Two parallel shafts guide the carriage of a laboratory instrument and tie its two end plates together.

- Linear ball bushes for 20 mm shafts run directly on it, over nearly the whole length between the plates.
- The end plates' inner faces are 530 mm apart. Each has a 20 mm seat, 4 mm deep, so the seats' floors are 538 mm apart. A 4 mm floor remains, with a countersunk hole for an M6 screw on the axis.
- The carriage loads each shaft with 70 N across its axis. At mid-span it may bend 0.2 mm at most.
- The shafts must set the plates' distance and hold them against being pulled apart.
- The housing is open at the front, so acid vapour and the odd splash get in.
- 500 pieces a year.

Ball bushes fix the diameter and call for a hard, ground surface, so I buy 20 mm hardened shafting to h7. Hard chrome protects it from the acid vapour.

Only the ends are worked. The bar is faced to 538 mm, so both ends bear on the floors of their seats and set the plates' distance. A 0.6 mm chamfer leads it into seats and bushes. An M6 thread, 14 mm deep, in each end takes the countersunk screw: a 16 mm screw passes the 4 mm floor and leaves 12 mm in the shaft, two diameters.

Stiffness check, taking the ends as free to tilt: 70 x 530³/(48 x 206,000 x 7,854) = 0.13 mm, inside the 0.2 mm allowed. The two shafts are identical, and either end can go to either plate.

The model, in build123d:

```python
"""Guide shaft."""

from build123d import *

DOWN = (0, 0, -1)
UP = (0, 0, 1)
PITCH = {3: 0.5, 4: 0.7, 5: 0.8, 6: 1}
HOUSING_W = 552
CAP_T = 3
PLATE_T = 8
COVER_X = HOUSING_W / 2 - CAP_T
PLATE_X = COVER_X - PLATE_T
SHAFT_D = 20
SHAFT_SEAT = 4
SHAFT_CHAMFER = 0.6
SHAFT_TAP = 14
SHAFT_L = 2 * (PLATE_X + SHAFT_SEAT)


def facing(point, way):
    """A place at the point whose z looks along way."""
    return Location(Plane(point, x_dir=(0, 1, 0) if way[0] else (1, 0, 0), z_dir=way))


def rod(d, z0, z1, mode=Mode.ADD):
    with Locations((0, 0, (z0 + z1) / 2)):
        Cylinder(d / 2, abs(z1 - z0), mode=mode)


def holes(points, way, d, depth, lead=0):
    """Holes into the face that looks along way, with a 90 degree lead-in or countersink."""
    with Locations(*[facing(p, way) for p in points]):
        rod(d, -depth, 0, Mode.SUBTRACT)
        if lead:
            Cone(d / 2, d / 2 + lead, lead, align=(Align.CENTER, Align.CENTER, Align.MAX), mode=Mode.SUBTRACT)


def tapped(points, way, size, depth):
    """Blind threads, drilled three pitches deeper."""
    holes(points, way, size, depth)
    holes(points, way, size - PITCH[size], depth + 3 * PITCH[size])


with BuildPart() as shaft:
    rod(SHAFT_D - 0.01, 0, SHAFT_L)
    chamfer(shaft.edges().filter_by(GeomType.CIRCLE), SHAFT_CHAMFER)
    tapped([(0, 0, 0)], DOWN, 6, SHAFT_TAP)
    tapped([(0, 0, SHAFT_L)], UP, 6, SHAFT_TAP)

result = shaft.part
```
